- Carries the engine's weight and shake from the engine base across to both side walls of a crawler's hull.
- Between the underside of the base and the top of the hull there are 35 mm to fill.
- Measured from the machine's middle: the hull's walls are at 307 to 310 mm, with flanges outward; a tapped ledge lies inside each wall at 283 to 307. The base's side walls are 344 mm out, with a 4 mm inside bend radius.
- An M8 bolt passes down through base and part into each ledge, 295 mm out, tightened to about 15 kN.
- Clamping bars under the engine's feet leave 23 mm of width at the tightest place.
- Load on one: up to 735 N in a bump, 160 mm off the middle.
- The foremost one also closes the base's open front.
- 900 a year, for damp outdoor use.

A box tube fits all of this: it fills the gap, resists bending and shuts the front of the base with a flat face. The section is 20 × 35 mm with 2 mm walls, standing on edge. The height is given; the 20 mm width leaves 3 mm in the tightest place.

Between bolts 590 mm apart, the bump load bends it by 735 × 135 × 455 / 590 = 77 N m. With a section modulus of about 1,640 mm³ that makes 47 MPa, before the base plate helps. The two upright walls stand close beside each bolt and carry its clamping force, so no sleeve is needed inside.

The length of 680 mm ends each tube exactly where the base's inner bend begins, so it lies flat and still reaches past the hull's walls onto the flanges.

It is S235 tube, sawn square and drilled through with two 9 mm holes. It is welded under the base and coated with it.

The part in CadQuery (millimetres):

```python
"""Base bearer."""

import cadquery as cq

SIDES = (-1, 1)
CLEAR = {4: 4.5, 5: 5.5, 6: 6.6, 8: 9, 10: 11, 20: 21}  # clearance holes
SHEET = 3
PLATE = 4
HULL_HALF = 310
HULL_TOP = 405
BASE_TOP = 444
BEARER_WALL = 2
BASE_BEARER, BASE_BEARER_L = (20, BASE_TOP - PLATE - HULL_TOP), 680  # a tube each side of each engine foot lies on both hull walls
LEDGE_W = 24
LEDGE_Y = HULL_HALF - SHEET - LEDGE_W / 2


def box_tube(width, height, wall, length):
    outer = cq.Workplane("XY").box(width, length, height).edges("|Y").fillet(2 * wall)
    inner = (
        cq.Workplane("XY")
        .box(width - 2 * wall, length, height - 2 * wall)
        .edges("|Y")
        .fillet(wall)
    )
    return outer.cut(inner)


bearer = (
    box_tube(*BASE_BEARER, BEARER_WALL, BASE_BEARER_L)
    .faces(">Z")
    .workplane(origin=(0, 0, 0))
    .pushPoints([(0, side * LEDGE_Y) for side in SIDES])
    .hole(CLEAR[8])
)

result = bearer
```
